Liquid drips onto a fast disc under a drone's arm and leaves its edge as spray. This cover keeps splashes and downwash off the disc's upper side and carries the disc's small motor.

Depths are below the flat end of the barrel above it, which is 42 mm across.

- Barrel: three M3 threads at radius 17.5, at 0, 120 and 240°; liquid port, 3 mm, at radius 16.5, at 180°.
- Motor: 28 mm across, inside the barrel, its face level with the barrel's end; two M2.5 threads at radius 8, at 90 and 270°; 8 mm shaft in the middle.
- Disc: 84 mm across, held on the shaft by an M5 nut underneath; hub top at 9 mm, ribs at 18.5 mm, edge from 20 to 22 mm. The edge must throw freely.
- Motor and disc about 0.1 kg; torque 0.15 N m.
- Crop chemicals, daily rinsing.
- 800 a year.

The cover must reach over the whole disc yet leave its edge open. It flares from 46 mm at the barrel to 90 mm and ends 17 mm down. That is 1.5 mm above the ribs and 3 mm above the edge, so the spray leaves below the lip.

I mould it in acetal, which takes up little water and stands up to most crop sprays. The wall is 2.5 mm, and about 3 mm where the flare meets the lip. The flare is its own draft, and the short lip also tapers, so it leaves a plain two-part mould.

Its flat top is clamped under the barrel by three M3 screws. The motor hangs from the same plate by two M2.5 screws. The disc hides all five screws, so its nut and the disc come off first; then motor and shroud come away together for cleaning. At 0.15 N m and 0.1 kg the plate needs no ribs.

The liquid hole is 4.5 mm under a 3 mm port, so the jet falls through without touching. The shaft has a 9 mm hole, 0.5 mm clear all round.

The part in FreeCAD (millimetres):

```python
"""Atomizer shroud, where it hangs under the arm: the barrel's flat end is at z = -332, and depths run down from there."""

import math
import FreeCAD as App
import Part
from FreeCAD import Vector

CLEAR = {2.5: 2.9, 3: 3.4, 4: 4.5, 5: 5.5, 6: 6.6, 8: 8.4}  # clearance holes
BARREL_D = 42
BARREL_Z = (-332, -273)
DRIP_X = -16.5
SHROUD_BOLT_R = 17.5
DISC_MOTOR_BOLT = 8
SHROUD_D, SHROUD_Z, SHROUD_WALL = 90, -349, 2.5
DISC_JOURNAL = 8


def polar(r, degrees):
    return (r * math.cos(math.radians(degrees)), r * math.sin(math.radians(degrees)))


def rods(d, starts, way, length):
    """Cylinders from each start along a direction."""
    return [Part.makeCylinder(d / 2, length, p, way) for p in starts]


def turned(profile):
    """A profile of (radius, z) revolved about z."""
    points = [Vector(r, 0, z) for r, z in profile]
    face = Part.Face(Part.makePolygon(points + points[:1]))
    return face.revolve(Vector(0, 0, 0), Z, 360)


Z = Vector(0, 0, 1)


def level(spots, z):
    return [Vector(x, y, z) for x, y in spots]


SHROUD_BOLTS = [polar(SHROUD_BOLT_R, 120 * k) for k in range(3)]
DISC_MOTOR_BOLTS = [(0, side * DISC_MOTOR_BOLT) for side in (1, -1)]


def shroud_body(inset):
    top, flare = BARREL_Z[0] - inset, 0.5 * inset
    return turned([
        (0, top),
        (BARREL_D / 2 + 2 - flare / 2, top),
        (SHROUD_D / 2 - 0.2 - inset, SHROUD_Z + 4 - 1.7 * flare),
        (SHROUD_D / 2 - inset, SHROUD_Z),
        (0, SHROUD_Z),
    ])


outside, inside = shroud_body(0), shroud_body(SHROUD_WALL)
shroud = outside.cut(inside)
for d, spots in (
    (CLEAR[3], SHROUD_BOLTS),
    (CLEAR[2.5], DISC_MOTOR_BOLTS),
    (4.5, [(DRIP_X, 0)]),
    (DISC_JOURNAL + 1, [(0, 0)]),
):
    shroud = shroud.cut(rods(d, level(spots, BARREL_Z[0]), -Z, SHROUD_WALL))

result = shroud.removeSplitter()
Part.show(result)
```
